The rod pushes and pulls an actuator's load, 1,345 N at worst, and slides through a plastic guide with an 18.0 mm bore and a polyurethane seal. Splashes reach it. z = 0 is its shoulder on the carriage.

- Carriage, below z = 0: M16 x 1 thread, 9.5 mm deep.
- Rod end, face at z = 107.2: a stud M14 x 1, 16 mm long, under a 16.2 mm collar.
- A 9.5 mm ball screw stands inside the rod. On its tip a plastic bush, 11.8 mm across and 8 mm long, steadies it against the rod's bore. With the rod in, the bush lies at z = 43.2 to 51.2, and the screw's tip ends at 53.8. With the rod out by 51 mm, the bush must still be wholly inside.
- The seal's lip is 17.4 mm wide when free, and is pushed over the rod's outer end.

800 a year.

The rod must be hollow, smooth outside and proof against splashes, so I start from 304 tube with a 10 mm bore. It is turned from both ends, then ground and polished to 17.92 mm, which leaves 0.08 mm in the guide.

The bush needs a true bore, so I ream to 12 mm as far as z = 54. A drilled relief to 56 mm gives the reamer room. Beyond that the tube keeps its own bore, up to the M14 thread.

At the carriage an 8 mm stub carries the M16 x 1 thread. The reamed bore runs through it, so at full extension it still covers the whole bush. A thread relief lets the shoulder seat flat. That is the weakest section: 14.5 mm outside and 12 mm inside leave 52 mm², and 1,345 / 52 = 26 N/mm².

A 0.8 mm chamfer narrows the outer end to 16.3 mm, so it enters the seal's lip without cutting it.

CAD program (FreeCAD, mm):

```python
"""Rod. z = 0 is the shoulder that seats on the carriage."""

from math import radians, tan

import FreeCAD as App
import Part
from FreeCAD import Vector

FINE = 1  # pitch of the fine threads inside
EDGE = 0.4
THREAD_CHAMFER = 0.7  # to below the root of a 1 mm pitch
TAP_ROOM = 1.5  # a tap goes so far past the screw, and the core so far past the tap
RUNNING = 0.08  # play on plastic, taken off the shaft
FLANGE_T = 10
REAR_CAP_T = 8
FRONT_CAP_T = 29
BOSS_H = 13
BLOCK_T = 29.4
BODY_L = 92
HOUSING_T = 29.4
BEARING_W = 7
BEARING_SHOULDER = 3.4
RETAINER_H = 8
BUMPER_T = 4
NUT_BODY = 19
CARRIAGE_L = 27
CARRIAGE_THREAD = 16
BUSH_BORE, ROD_OUT, ROD_CHAMFER = 18, 19.2, 0.8
ROD_D = BUSH_BORE - RUNNING
ROD_BORE, ROD_STUB, ROD_END_THREAD, ROD_END_IN = 12, 8, 14, 16
TUBE_BORE, ROD_PILOT, ROD_REAMED, ROD_DRILLED = 10, 11.8, 54, 56  # the tip bush runs in a reamed bore
UNDERCUT, UNDERCUT_DEPTH = 2, 0.75  # thread reliefs
Z_REAR_CAP = FLANGE_T
Z_HOUSING = Z_REAR_CAP + REAR_CAP_T
Z_PLATE = Z_HOUSING + HOUSING_T
Z_BLOCK = Z_PLATE
Z_BODY = Z_BLOCK + BLOCK_T
Z_FRONT_CAP = Z_BODY + BODY_L
Z_BEARINGS = Z_BLOCK + BEARING_SHOULDER
Z_RETAINER = Z_BEARINGS + 2 * BEARING_W
Z_REAR_BUMPER = Z_RETAINER + RETAINER_H
Z_NUT = Z_REAR_BUMPER + BUMPER_T
Z_CARRIAGE = Z_NUT + NUT_BODY
Z_ROD = Z_CARRIAGE + CARRIAGE_L
Z_ROD_END = Z_FRONT_CAP + FRONT_CAP_T + BOSS_H + ROD_OUT
ROD_L = Z_ROD_END - Z_ROD
ROD_END_TAPPED = ROD_L - ROD_END_IN - TAP_ROOM
POINT = tan(radians(31))  # height of a 118 degree drill point for each mm of radius


def half_section(*points):
    """Half the section of a round piece, through points (diameter, z)."""
    corners = [Vector(d / 2, 0, z) for d, z in points]
    return Part.Face(Part.makePolygon(corners + corners[:1]))


stub, thread = CARRIAGE_THREAD, ROD_END_THREAD
neck, tapped = stub - 2 * UNDERCUT_DEPTH, ROD_END_TAPPED
rod = half_section(
    (ROD_BORE + 2 * EDGE, -ROD_STUB), (stub - 2 * THREAD_CHAMFER, -ROD_STUB), (stub, THREAD_CHAMFER - ROD_STUB), (stub, -UNDERCUT), (neck, -UNDERCUT), (neck, 0),
    (ROD_D, 0), (ROD_D, ROD_L - ROD_CHAMFER), (ROD_D - 2 * ROD_CHAMFER, ROD_L), (thread, ROD_L), (thread, tapped), (thread - FINE, tapped),
    (thread - FINE, tapped - TAP_ROOM), (TUBE_BORE, tapped - TAP_ROOM), (TUBE_BORE, ROD_DRILLED + (ROD_PILOT - TUBE_BORE) / 2 * POINT),
    (ROD_PILOT, ROD_DRILLED), (ROD_PILOT, ROD_REAMED), (ROD_BORE, ROD_REAMED), (ROD_BORE, EDGE - ROD_STUB),
).revolve(Vector(0, 0, 0), Vector(0, 0, 1), 360)

result = rod
Part.show(result)
```
